- Outer shell for the top and both sides of a bench chiller. It lifts off upwards for service.
- Datum: middle of the width, face of the front panel, bench.
- Two end panels, 221.6 mm wide with 12 mm upper corners, reach up to 383.3 mm above the bench. Their outer faces are at 0 and 410 mm back.
- M4 threads in both sides of the frame: 11 and 399 mm back, 44 and 359 mm high.
- A filler collar rests on the roof, 70 mm right and 75 mm back. Its body is 41.7 mm across, its flange 52 mm.
- An air filter, 182 mm wide, slides out to the right. It is centred 276.5 mm back and lies 25 to 31 mm high.
- Water may drip straight down on it. Mains parts are inside, so it must be earthed. The wire goes to an M4 stud welded under the roof, 12 mm right and 375 mm back.
- The unit may be 255 mm wide and 440 mm high.
- 2,000 a year, without large press tools.

Roof and sides are one U of 1.5 mm DC01, so no seam faces the drips. Laser and two bends make it without a press tool. The sides are 364 mm deep and the roof only 225 mm wide, so on a press brake the first side would hit the ram at the second bend. Both bends are therefore folded round a clamp bar that fits inside the U, which then slides off its end. The cover is then powder coated, with a masked spot left bare for the earth stud, a bought part that is not in the model.

The inside bend radius of 12 mm follows the panels' corners. The inside width is 222 mm, which leaves 0.2 mm a side for the coats. The U runs 10 mm past each panel, so water leaves its edge clear of the joints.

The screw holes are 5 mm, which gives an M4 screw 0.5 mm all round for errors in the bends. The filler hole is 44 mm: the collar's body passes, and its flange covers the edge by 4 mm.

The sides end 21 mm above the bench and hide the filter. A notch at the right, 189 mm wide and up to 33 mm high, lets it out with 3.5 mm at each end and 2 mm above.

The model, in FreeCAD:

```python
"""Cover. y = 0 is its front edge, 10 mm ahead of the front panel's face."""

import FreeCAD as App
import Part
from FreeCAD import Vector

WIDTH, DEPTH, HEIGHT = 225, 430, 385
SHEET = 1.5
SKIRT, COVER_BEND, COVER_CORNER = 21, 12, 10
NOTCH_Y, NOTCH_W, NOTCH_TOP = 286.5, 189, 33  # the air filter comes out here
SCREW_Y, SCREW_LOW, SCREW_HIGH = 21, 44, 359
COVER_SCREWS = [(y, z) for z in (SCREW_LOW, SCREW_HIGH) for y in (SCREW_Y, DEPTH - SCREW_Y)]
CLEAR = {3: 3.4, 4: 4.5, 5: 5.5, 6: 6.6}
FILLER = (70, 85)
FILLER_D = 45


def rounded_block(width, bottom, top, radius):
    """Block over the full depth, with its two long top edges rounded."""
    block = Part.makeBox(width, DEPTH, top - bottom, Vector(-width / 2, 0, bottom))
    edges = [e for e in block.Edges
             if abs(e.CenterOfMass.z - top) < 0.01 and abs(e.CenterOfMass.y - DEPTH / 2) < 0.01]
    return block.makeFillet(radius, edges)


outside = rounded_block(WIDTH, SKIRT, HEIGHT, COVER_BEND + SHEET)
inside = rounded_block(WIDTH - 2 * SHEET, 0, HEIGHT - SHEET, COVER_BEND)
cover = outside.cut(inside)

# lower corners of the two sides
corners = [e for e in cover.Edges
           if abs(e.CenterOfMass.z - SKIRT) < 0.01 and e.Length < 2 * SHEET]
cover = cover.makeFillet(COVER_CORNER, corners)

# notch, in the +x side only
notch = Part.makeBox(WIDTH, NOTCH_W, 2 * (NOTCH_TOP - SKIRT),
                     Vector(0, NOTCH_Y - NOTCH_W / 2, 2 * SKIRT - NOTCH_TOP))
notch = notch.makeFillet(2, [e for e in notch.Edges if abs(e.CenterOfMass.x - WIDTH / 2) < 0.01])

# screw holes through both sides, and the filler hole in the top
holes = [Part.makeCylinder(CLEAR[4] / 2 + 0.25, WIDTH + 2, Vector(-WIDTH / 2 - 1, y, z), Vector(1, 0, 0))
         for y, z in COVER_SCREWS]
holes.append(Part.makeCylinder(FILLER_D / 2 - 0.5, 4 * SHEET, Vector(*FILLER, HEIGHT - 2 * SHEET)))

result = cover.cut([notch] + holes)
Part.show(result)
```
